While a toy guitar is on the shop shelf, two spring leaves inside it must be kept from touching. The buyer then draws this part out by hand and throws it away. Origin: the leaves' tips, at the level of the toy's underside; y outward, z up, mm.

- The leaves are 2.6 wide, run inward from y = 0 and would meet at z = 2.6.
- The way out is a window in the toy's side, 5 wide and open from the underside up to z = 4.
- The toy's side lies at y = 10 by the window and bulges to y = 17.5 at 24 mm to the right of it, seen from outside. It is over 30 high.
- The grip must show at the toy's side and give an adult's fingers a hold.
- It must not slip out by itself in transport.
- It insulates 4.5 V.
- One per toy, 100,000 toys a year.

Any plastic film insulates 4.5 V, so handling decides. I take polypropylene 0.3 mm thick: stiff enough to be pushed between the leaves, and tough at a bend. It is cut flat with a steel-rule die and bent warm over a form.

A strip 3 mm wide passes through the window with 1 mm a side. It reaches 5.5 mm in between the leaves, whose pinch holds it in transport.

Outside, the strip runs on to y = 13.5, clear of the toy's side, and turns up by 84 degrees on a 3 mm radius. It then stands some 6 mm off the side at its foot and about 1.5 mm at its top, where a fingertip can bend it away. The stem leans sideways as it rises 21 mm to a round-ended bar of 19 x 4.5 mm, which is wide enough to pinch. The stem is cut a little wider where it leans, so that it stays close to 3 mm across and doesn't tear there.

The model, in CadQuery:

```python
"""Pull tab."""

import math
import cadquery as cq

TAB_T = 0.3
TAB_IN = 19
TAB_R = 3
TAB_BEND = 84
TAB_W = 3
TAB_RISE, TAB_LEAN, TAB_BAR = 21, 15, (19, 4.5)


def bend_point(radius, angle):
    """A point (y, z) of the bend, by its angle from the bottom."""
    a = math.radians(angle)
    return (-radius * math.sin(a), TAB_R + TAB_T - radius * math.cos(a))


def tab_upright(plane):
    """The part that stands up: a leaning stem and a bar to pull it by."""
    return (
        cq.Workplane(plane)
        .polyline([
            (-TAB_W / 2, 0),
            (TAB_W / 2, 0),
            (TAB_W / 2 + 0.6, 1),
            (TAB_LEAN + TAB_W / 2 + 0.6, TAB_RISE),
            (TAB_LEAN - TAB_W / 2, TAB_RISE),
            (-TAB_W / 2, 1),
        ])
        .close()
        .extrude(TAB_T)
        .pushPoints([(TAB_LEAN + 4, TAB_RISE)])
        .slot2D(*TAB_BAR)
        .extrude(TAB_T)
    )


def make_pull_tab():
    """It runs outward along -Y. The origin is on the strip's underside where the bend begins, 13.5 outward of the leaves' tips and 2.6 above the toy's underside."""
    outer = TAB_R + TAB_T
    run = (
        cq.Workplane("YZ")
        .moveTo(TAB_IN, 0)
        .lineTo(0, 0)
        .threePointArc(bend_point(outer, TAB_BEND / 2), bend_point(outer, TAB_BEND))
        .lineTo(*bend_point(TAB_R, TAB_BEND))
        .threePointArc(bend_point(TAB_R, TAB_BEND / 2), (0, TAB_T))
        .lineTo(TAB_IN, TAB_T)
        .close()
        .extrude(TAB_W / 2, both=True)
    )
    bend = math.radians(TAB_BEND)
    plane = cq.Plane(
        origin=(0, *bend_point(TAB_R, TAB_BEND)),
        xDir=(1, 0, 0),
        normal=(0, -math.sin(bend), -math.cos(bend)),
    )
    return run.union(tab_upright(plane))


result = make_pull_tab()
```
